Design the right half of the fairing that closes a small helicopter's body down to its tail boom. Distances run aft from the canopy's rear edge, heights from the boom's axis; the boom is 35 across.

The canopy ends 210 wide, from −39 to +78, with its belly open below −12. The fairing should end 720 aft, on a printed ring round the boom, 10 wide and centred at 710. That ring takes one screw from below, 6 right of centre. A bracket arm inside takes another from the side, at 67 aft and +2. Both are 2.9 tapping screws; the front one gets a rubber washer 7 across.

Leg clamps 44 wide pass down through the underside from 53 to 97 aft. A satellite receiver, 66 across, sits at 117 aft, from +30 to +46, and needs open sky. A thin lamp lead enters from below near 680.

It sees sun, rain and rotor wash. The left half is separate. Forty a year.

A large, light shell at 40 a year suits vacuum forming over one tool, with the openings routed afterwards. ASA stands up to sun and rain, and takes paint.

The shape starts at the canopy's section and narrows to 45 wide at the boom ring. Splitting it on the centre plane lets each half leave its tool, with 3° of draft toward the seam. The two halves meet with a gap of 0.2. The skin is about 1.1 thick.

Three openings follow the neighbours. The underside is cut away from the front edge back past the leg clamps, and meets the canopy's open belly. The crown is cut open over the receiver. A shallow notch lets the lamp's lead in.

Both screws have 3.4 holes. The front one sits in a formed dish, 1.5 deep with a floor of 8, which gives the rubber washer a flat seat on the curved side.

The gap to the canopy is 3, for the sun. ASA grows 0.095 mm per metre and kelvin, and the carbon boom hardly at all: 30 K moves the front edge 2.0 forward from the rear screw, and the canopy's edge 0.3 back. With a gap of 0.5 they would collide by 1.8; one of 3 leaves 0.7 for the scatter of the two routed edges. The bracket's slim arm bends along with the front screw.

CAD program (build123d, mm):

```python
"""Rear cover right.

x runs forward, with the canopy's rear edge at -360; y runs to the left from the centre plane; z runs up, with the boom's axis at 467.
"""

import functools
import math
from bisect import bisect
from itertools import accumulate
from build123d import *

CLEAR = {2: 2.4, 2.5: 2.9, 3: 3.4, 4: 4.5, 5: 5.5, 6: 6.6}
BODY_HALF = 115
COVER_SKIN = 1.16
SEAM_GAP = 0.2
SEAM_X = -360
CANOPY_GAP = 3  # 30 K of sun closes 2.3 of it
COVER_END = -1079.5
COVER_ROWS = [(COVER_END, 22.5, 429, 464, 490, 2.3, 2.3), (-850, 24.5, 429, 464.5, 492, 2.3, 2.3), (-626, 28, 429, 465, 495, 2.3, 2.3),
              (-583, 31, 429, 466, 497.5, 2.3, 2.3), (-546, 38, 429, 468, 501.5, 2.3, 2.3), (-508, 51, 429, 472, 508, 2.3, 2.3),
              (-471, 66, 429, 477, 516, 2.3, 2.3), (-433, 81, 429, 482, 525, 2.3, 2.2), (-396, 95, 429, 488, 535, 2.3, 2.15),
              (SEAM_X - CANOPY_GAP, 105, 428, 494, 545, 2.3, 2.1)]
COVER_SECTIONS = 24
COVER_NOTCH = [(-488, 394), (-466, 434.5, 12), (-398, 434.5, 12), (SEAM_X + 34, 474.5), (SEAM_X + 34, 394)]
LAMP_NOTCH = [(-1088, 400), (-1056, 432.5, 9), (-1036, 432.5, 9), (-1004, 400)]
GPS_NOTCH = [(-556, 545), (-512, 499, 10), (-488, 497, 20), (-402, 545)]
COVER_SCREW, DISH_D, DISH_FLOOR, DISH = (-427, 469), 13, 8, 1.5
FORMER_X = -1070
FORMER_SCREW_Y = 6  # a screw under the end of each half of the rear cover
Y = Vector(0, 1, 0)
Z = Vector(0, 0, 1)
ON_BASE = (Align.CENTER, Align.CENTER, Align.MIN)


def outline(*corners, plane=Plane.XY):
    """A closed outline; a third number rounds that corner."""
    with BuildSketch(plane) as sketch:
        Polygon(*[c[:2] for c in corners], align=None)
        for x, y, *radius in corners:
            if radius:
                fillet(sketch.vertices().sort_by_distance((x, y, 0))[0], radius[0])
    return sketch.sketch


def rod(at, way, d, length, mode=Mode.ADD):
    with Locations(Plane(at, z_dir=way)):
        Cylinder(d / 2, length, align=ON_BASE, mode=mode)


def hull_section(x, half, bottom, mid, top, full_above, full_below, past=None):
    """A cover's outline at x. With past, only its right half, which has 3 degrees of draft and runs so far past the centre seam."""
    draft, over, points = math.tan(math.radians(3 if past else 0)), past or 0, []
    for high, power in ((top - mid, full_above), (bottom - mid, full_below)):
        lean = math.copysign(min(draft * half, 0.3 * abs(high)), high)
        across = [(math.sin(t) ** (2 / power), abs(math.cos(t)) ** (2 / power)) for t in (k * math.pi / 400 for k in range(201))]
        fine = [Vector(x, over - (half + over) * w, mid + (high - lean * w) * h) for w, h in across]
        run = [0, *accumulate((b - a).length for a, b in zip(fine, fine[1:]))]
        spots = [(bisect(run, s := run[-1] * k / 6) - 1, s) for k in range(6)]
        points.append([fine[i] + (fine[i + 1] - fine[i]) * ((s - run[i]) / (run[i + 1] - run[i])) for i, s in spots])
    ring = [*points[0], Vector(x, -half, mid), *points[1][::-1]]
    if past:
        return Wire([Edge.make_spline(ring, parameters=list(range(13))), Edge.make_line(ring[-1], ring[0])])
    ring += [Vector(x, -p.Y, p.Z) for p in ring[-2:0:-1]]
    return Wire([Edge.make_spline(ring[15:] + ring[:15], periodic=True, parameters=list(range(25)))])


def even(rows, count):
    """Rows at even steps, on curves that pass through the given ones and never overshoot them."""
    steps = [math.hypot(b[0] - a[0], max(abs(v - u) for u, v in zip(a[1:5], b[1:5]))) for a, b in zip(rows, rows[1:])]
    rates = [[(v - u) / h for u, v in zip(a, b)] for a, b, h in zip(rows, rows[1:], steps)]
    slopes = [rates[0], *([2 * p * q / (p + q) if p * q > 0 else 0 for p, q in zip(a, b)] for a, b in zip(rates, rates[1:])), rates[-1]]
    out = []
    for i in range(count):
        s, k = i * sum(steps) / (count - 1), 0
        while k < len(steps) - 1 and s > steps[k]:
            s, k = s - steps[k], k + 1
        t, h = s / steps[k], steps[k]
        out.append([(1 + 2 * t) * (1 - t) ** 2 * a + t * (1 - t) ** 2 * h * p + t * t * (3 - 2 * t) * b + t * t * (t - 1) * h * q
                    for a, b, p, q in zip(rows[k], rows[k + 1], slopes[k], slopes[k + 1])])
    return out


def hull_rows(rows, count, wall=0.0, pointed=False):
    """Even rows of a cover; with wall, those of the room inside it, which runs out at its open ends."""
    rows = even(rows, count)
    if wall:
        near = [(rows[max(k - 1, 0)], rows[min(k + 1, count - 1)]) for k in range(count)]
        inset = [[0.92 * wall * math.hypot(1, (b[i] - a[i]) / (b[0] - a[0])) for i in range(5)] for a, b in near]
        rows = [[r[0], r[1] - d[1], r[2] + d[2], r[3], r[4] - d[4], *r[5:]] for r, d in zip(rows, inset)]
        rows[0][0] -= 0.2
        tip, mid = rows[-1][0], rows[-1][3]
        rows[-1] = [tip - wall, 3, mid - 2.2, mid, mid + 2.8, 2, 2] if pointed else [tip + 0.2, *rows[-1][1:]]
    return rows


def hull(rows, count, wall=0.0, past=None, pointed=False):
    return Solid.make_loft([hull_section(*r, past=past) for r in hull_rows(rows, count, wall, pointed)])


@functools.cache
def cover_body(wall=0.0):
    """The right half of the tail cone and boom fairing."""
    return hull(COVER_ROWS, COVER_SECTIONS, wall, 2 if wall else 1)


@functools.cache
def cover_screw_seats():
    """Where the right cover's front and rear screw bear, and the way out of the skin there. The front one lies in a dish."""
    skin = cover_body().faces().sort_by(SortBy.AREA)[-1]
    hits = [min(skin.find_intersection_points(line), key=lambda hit: (hit[0] - line.position).length) for line in (Axis((COVER_SCREW[0], -200, COVER_SCREW[1]), Y), Axis((FORMER_X, -FORMER_SCREW_Y, 0), Z))]
    outs = [normal * math.copysign(1, -normal.Y) for _, normal in hits]
    return [(spot - out * sunk, out) for (spot, _), out, sunk in zip(hits, outs, (DISH, 0))]


def dished_cover(wall=0.0):
    (seat, out), flare = cover_screw_seats()[0], (DISH_D - DISH_FLOOR) / 2
    with BuildPart() as body:
        add(cover_body(wall))
        with Locations(Plane(seat - out * wall, z_dir=out)):
            Cone((floor := DISH_FLOOR / 2 + 0.3 * wall), floor + 2 * flare, 2 * DISH, align=ON_BASE, mode=Mode.SUBTRACT)
    return body.part


@functools.cache
def make_rear_cover_right():
    with BuildPart() as shell:
        add(dished_cover())
        split(bisect_by=Plane.XZ.offset(SEAM_GAP / 2), keep=Keep.TOP)
        add(dished_cover(COVER_SKIN), mode=Mode.SUBTRACT)
        for notch in (COVER_NOTCH, GPS_NOTCH, LAMP_NOTCH):
            extrude(outline(*notch, plane=Plane.XZ), amount=2 * BODY_HALF, both=True, mode=Mode.SUBTRACT)
        for spot, out in cover_screw_seats():
            rod(spot + out * 2, -out, CLEAR[3], 6, Mode.SUBTRACT)
    return shell.part


result = make_rear_cover_right()
```
